Bolts hold a carrier's cargo box down through its plywood floor. Wood creeps under a tight bolt, and the bolt then works loose. This part must carry the bolt's force past the wood.

- Floor: 12 mm plywood with 19 mm holes; it must be kept from lifting.
- Below: an aluminium profile rail with an 8.2 mm wide slot running under the middle of each hole. The slot's lips reach 6.1 mm out from its side walls and are 2 mm thick at the root. The bolt leaves through a like slot in the rail's underside.
- Bolt: M8, tightened to 8 kN. Its head is 14 mm across, or 20 mm where a lashing eye is fitted.
- Trays slide over the floor, so it should stand up as little as possible.
- Wet soil and water.
- 400 a year.

The bolt's force should go from head to rail through metal alone. The shank is as long as the floor is thick, 12 mm, so it stands on the rail while a flange above just holds the wood down. The plywood can swell or shrink without changing the bolt's tension much.

At 18 mm the shank bridges the rail's slot and still passes the 19 mm hole. Beside the slot about 86 mm² of contact remains, so 8 kN presses with 93 MPa, which both surfaces bear. The bore is 9 mm.

The slot's lips don't bear the bending, though. Each takes 4 kN about 4.2 mm from its 2 mm thick root; even spread over 25 mm of lip, that is some 1000 MPa, and the rail yields near 200. The lips would sag and leave the force to the wood. So the rail's designer is asked for an aluminium block in its upper and its lower slot at each bolt, 12 mm wide, 20 mm long and 7.8 mm high, with a 9 mm hole. The room under the lips is 7.9 mm high, so the block slides in. As the bolt is tightened, the lips bend by the last 0.1 mm, which stretches their roots by about 1%, and then rest through the block on the rail's core. They press on it with some 110 MPa. Until the blocks are in, the bush mustn't be used.

The flange is 28 mm wide, which covers the hole by 4.5 mm all round and gives a full seat to either bolt head. It is 3 mm thick. A bevel of only 1 mm would leave 2 mm of its rim upright for a tray to catch on, so the bevel is 2.5 mm high and 3.5 mm wide. That leaves 0.5 mm upright, and a flat 21 mm across, which gives the 20 mm head its full seat.

It is turned from 6061-T6 bar. Against the aluminium rail it sets up no galvanic corrosion in wet soil.

The part in build123d (millimetres):

```python
"""Floor bush."""

from functools import cache
from build123d import *

FLOOR_T, FLOOR_BUSH = 12, (18, 28, 3)  # bush: shank, flange, its thickness
BUSH_BEVEL = (3.5, 2.5)  # width and height, on the flange's rim: trays ride over it


def outline(points):
    """A flat face through (x, y) points; a third number rounds that corner."""
    face = Face(Wire.make_polygon([p[:2] for p in points]))
    for x, y, r in (p for p in points if len(p) == 3):
        face = face.fillet_2d(r, [face.vertices().sort_by_distance((x, y, 0))[0]])
    return face if face.normal_at().Z > 0 else -face


def half_section(profile):
    """The face that is revolved about z, from (radius, z) points."""
    return Plane.XZ * outline(profile)


BUSH_R, BUSH_RIM = FLOOR_BUSH[0] / 2, FLOOR_BUSH[1] / 2
FLOOR_BUSH_PROFILE = [(5, 0), (BUSH_R - 0.5, 0), (BUSH_R, 0.5), (BUSH_R, FLOOR_T), (BUSH_RIM, FLOOR_T), (BUSH_RIM, FLOOR_T + FLOOR_BUSH[2] - BUSH_BEVEL[1]), (BUSH_RIM - BUSH_BEVEL[0], FLOOR_T + FLOOR_BUSH[2]), (4.8, FLOOR_T + FLOOR_BUSH[2]), (4.5, FLOOR_T + FLOOR_BUSH[2] - 0.3), (4.5, 0.5)]


@cache
def make_floor_bush():
    """Takes a box bolt's force through the plywood, which would creep under it."""
    with BuildPart() as bush:
        revolve(half_section(FLOOR_BUSH_PROFILE), Axis.Z)
    return bush.part


result = make_floor_bush()
```
